Behind the inner panel of a freezer's lid we need something for two screws to bite into. They hold the clear cover over the lid's lamp, and the panel is only 1.5 mm polystyrene.

Datum is the lamp's centre, on the panel's hidden face. The screws are 2.9 × 9.5 mm tapping screws at 49 mm left and right. They pass through 2 mm of cover and the panel's 3.2 mm holes. The lamp's 230 V wires come through a 6 mm hole at the centre and run on through the space behind, which is later filled with foam. No screw may ever touch a wire, even if a wire has strayed. The flat area of panel is 128 × 64 mm, and there are 45 mm behind it. It will be cold and sometimes damp. 100,000 a year.

A metal strip would hold the screws, but their points would stick out among live wires and the strip itself could become live. So this is a moulding in flame-retardant ABS, with a closed boss for each screw.

After 2 mm of cover and 1.5 mm of panel, 6 mm of screw is left. The boss is 8 mm high with a hole 6.8 mm deep, so the point stops 0.8 mm short of a 1.2 mm closed end. A stray wire can lie against the boss without harm.

The base is 110 × 16 × 1.5 mm, with a flat face for solvent cement, which bonds ABS to polystyrene. An 8 mm hole in the middle leaves the wires room round the panel's 6 mm hole.

The bosses taper slightly and both point one way. The tool needs only plain core pins, without slides.

The part in FreeCAD (millimetres):

```python
"""Lamp plate. Plastic, with blind bosses: the diffuser's screws touch no metal and no wire."""

import math

import FreeCAD as App
import Part
from FreeCAD import Vector

PLATE = 1.5
LIGHT_SCREW_X = 49
LIGHT_BOSS = 8
LAMP_HOLES = [(s * LIGHT_SCREW_X, 0) for s in (-1, 1)]


def prism(points, direction):
    """A closed polygon extruded along a vector."""
    return Part.Face(Part.makePolygon(points + points[:1])).extrude(direction)


def block(w, d, r, z0, z1, draft=1):
    """A rounded block drawn from z0 up to z1, narrowing by the draft."""
    h = z1 - z0
    inset = h * math.tan(math.radians(draft))
    x, y = w / 2 - r, d / 2 - r  # centres of the corners

    along_x = prism(
        [
            Vector(-w / 2, -y, z0),
            Vector(w / 2, -y, z0),
            Vector(w / 2 - inset, -y, z1),
            Vector(-w / 2 + inset, -y, z1),
        ],
        Vector(0, 2 * y, 0),
    )
    along_y = prism(
        [
            Vector(-x, -d / 2, z0),
            Vector(-x, d / 2, z0),
            Vector(-x, d / 2 - inset, z1),
            Vector(-x, -d / 2 + inset, z1),
        ],
        Vector(2 * x, 0, 0),
    )

    quarter = Part.makeCone(r, r - inset, h, Vector(0, 0, 0), Vector(0, 0, 1), 90)
    corners = [
        quarter.rotated(Vector(0, 0, 0), Vector(0, 0, 1), angle).translated(Vector(sx * x, sy * y, z0))
        for angle, sx, sy in ((0, 1, 1), (90, -1, 1), (180, -1, -1), (270, 1, -1))
    ]
    return along_x.multiFuse([along_y] + corners).removeSplitter()


def cones(r0, r1, h):
    """A cone standing at each lamp screw."""
    return [Part.makeCone(r0, r1, h, Vector(x, y, 0)) for x, y in LAMP_HOLES]


plate = block(2 * LIGHT_SCREW_X + 12, 16, 2, 0, PLATE)
plate = plate.cut(Part.makeCylinder(4, PLATE + 2, Vector(0, 0, -1)))
plate = plate.multiFuse(cones(3, 2.8, LIGHT_BOSS))
for hole in cones(1.2, 1.1, LIGHT_BOSS - 1.2):
    plate = plate.cut(hole)

result = plate.removeSplitter()
Part.show(result)
```
